- Upper half of a removable drone battery; it holds the cell and leaves both sockets open.
- Datum: centre of the pack's lower face; z up, y toward the socket end, mm.
- Tunnel in the drone: 28.5 wide, roof z=18.25; the pack ends at y=±40.
- Lower half: meets at z=8, same outline. It has recesses 3.9 across, down to z=7.4, at (±10.9,−36.9) and (10.9,36.9), with 1.7 screws from below.
- Cell: 25 × 57 × 13.5, centred on y=−4.8, stuck up under the roof with 0.3 tape. Its underside must stay at z=3.1 or higher.
- Charger board: 25.2 × 12.7, top z=8, back edge y=26; must not lift. Its corner by the screw at (10.9,36.9) is cut away, beyond x=7.2 and y=33.3.
- On it: USB-C socket at x=−6.8, needing 9.4 × 3.5; power socket at x=3, 7.6 × 4.6; charge lamp at (−4.2,27.5).
- The housing must resist flame. 100,000 a year.

The cell decides the height. With its underside at z = 3.1, 13.5 mm of cell and 0.3 mm of tape put the roof's inner face at 16.9. A 1.1 mm wall then ends at 18.0, a quarter of a millimetre under the tunnel's roof.

The material is flame-retardant ABS, injection moulded. Both sockets stand on the board at the seam, so their openings start there as notches. The mould's core closes them off and no side core is needed. A 1.6 mm hole in the roof shows the charge lamp.

Three corners have bosses that reach 0.6 mm past the seam into the lower half, so the screws also line the halves up. The fourth corner has none, because the USB socket fills it. Long pilot holes run up to z = 16.

Two short ribs come down to the seam at the board's back edge and hold it down when the case is closed. The side walls lean by 0.7° toward the roof, to leave the mould.

CAD program (FreeCAD, mm):

```python
"""Battery case."""

import FreeCAD as App
import Part
from FreeCAD import Vector
from math import copysign, pi, radians, tan

WALL = 1.2
THIN = 1.1
RIB_DRAFT = 0.7
BOSS_D = 3.7
PILOT_D = 1.3
SPIGOT = 0.6
BATTERY = (28.0, 80.0, 18.0)
BATTERY_SEAM = 8.0
BATTERY_SCREWS = [(-10.9, -36.9), (10.9, -36.9), (10.9, 36.9)]
CHARGE_LAMP, CHARGE_LAMP_D = (-4.2, -4.8), 1.6  # on the charger board, and its hole in the case
CHARGER = (25.2, 12.7, 1.0)
CHARGER_Y = 32.35
USB_X = -6.8
USB = (9.4, 3.5)
POWER_X = 3.0
POWER = (7.6, 7.0, 4.6)


def lean(height):
    return abs(height) * tan(radians(RIB_DRAFT))


def outline(width, length, radius, z, inset=0.0):
    """A rectangular wire at height z, with rounded corners if radius is given, drawn in by inset."""
    x, y = width / 2 - inset, length / 2 - inset
    if not radius:
        return Part.makePolygon([Vector(x, y, z), Vector(-x, y, z), Vector(-x, -y, z), Vector(x, -y, z), Vector(x, y, z)])
    r = max(radius - inset, 0.5)
    arcs = []
    for k, (sx, sy) in enumerate([(1, 1), (-1, 1), (-1, -1), (1, -1)]):
        circle = Part.Circle(Vector(sx * (x - r), sy * (y - r), z), Vector(0, 0, 1), r)
        arcs.append(Part.ArcOfCircle(circle, k * pi / 2, (k + 1) * pi / 2))
    edges = []
    for k, arc in enumerate(arcs):
        edges.append(arc.toShape())
        edges.append(Part.LineSegment(arc.EndPoint, arcs[(k + 1) % 4].StartPoint).toShape())
    return Part.Wire(edges)


def stack(*wires):
    """A solid with straight flanks through wires."""
    return Part.makeLoft(list(wires), True, True)


def rib(width, length, root, tip, radius=0.0):
    """A drafted block along z, width by length at its tip."""
    grown = lean(tip - root)
    return stack(outline(width, length, radius, root, -grown), outline(width, length, radius, tip))


def post(diameter, root, tip):
    """A drafted pin along z, with its diameter at the tip."""
    way = Vector(0, 0, copysign(1, tip - root))
    return Part.makeCone(diameter / 2 + lean(tip - root), diameter / 2, abs(tip - root), Vector(0, 0, root), way)


def pilot(mouth, floor):
    """The cored hole for a tapping screw, with its lead-in."""
    taper = lean((floor - mouth) / 2)
    lead_in = Part.makeCone(PILOT_D / 2 + 0.25, PILOT_D / 2 + taper, 0.25, Vector(0, 0, mouth))
    core = Part.makeCone(PILOT_D / 2 + taper, PILOT_D / 2 - taper, floor - mouth - 0.25, Vector(0, 0, mouth + 0.25))
    return lead_in.fuse(core)


def battery_form(end, inset=0.0):
    """Half of the cartridge, from the seam to the level end."""
    x, y, edge = BATTERY[0], BATTERY[1], lean(end - BATTERY_SEAM)
    bevel = [] if inset else [outline(x, y, 1.8, end - 0.5, edge)]
    return stack(outline(x, y, 1.8, BATTERY_SEAM, inset), *bevel, outline(x, y, 1.8, end - inset, edge + (inset or 0.5)))


def battery_ports():
    ports = []
    for x, width, height in ((USB_X, *USB), (POWER_X, POWER[0] + 0.2, POWER[2] + 0.1)):
        port = rib(width, 2.4, BATTERY_SEAM, BATTERY_SEAM + height)
        ports.append(port.translated(Vector(x, BATTERY[1] / 2 - 0.3, 0)))
    lamp = post(CHARGE_LAMP_D, BATTERY[2] - THIN - 1, BATTERY[2])
    ports.append(lamp.translated(Vector(CHARGE_LAMP[0], CHARGER_Y + CHARGE_LAMP[1], 0)))
    return ports


top = BATTERY[2]
ribs = []
for x, y in BATTERY_SCREWS:
    boss = rib(BOSS_D + 2, BOSS_D + 2, top, BATTERY_SEAM, BOSS_D / 2)
    ribs.append(boss.translated(Vector(x + copysign(1, x), y + copysign(1, y), 0)))
for side in (1, -1):  # hold the board down
    ribs.append(rib(4, WALL, top, BATTERY_SEAM).translated(Vector(side * 11.5, CHARGER_Y - CHARGER[1] / 2, 0)))
inside = ribs[0].multiFuse(ribs[1:]).common(battery_form(top, THIN / 2))

case = battery_form(top).cut(battery_form(top, THIN))
case = case.fuse(inside).removeSplitter()
for x, y in BATTERY_SCREWS:
    case = case.fuse(post(BOSS_D - 0.1, BATTERY_SEAM, BATTERY_SEAM - SPIGOT).translated(Vector(x, y, 0)))
for x, y in BATTERY_SCREWS:
    case = case.cut(pilot(BATTERY_SEAM - SPIGOT, top - 2).translated(Vector(x, y, 0)))
for port in battery_ports():
    case = case.cut(port)

result = case.removeSplitter()
Part.show(result)
```
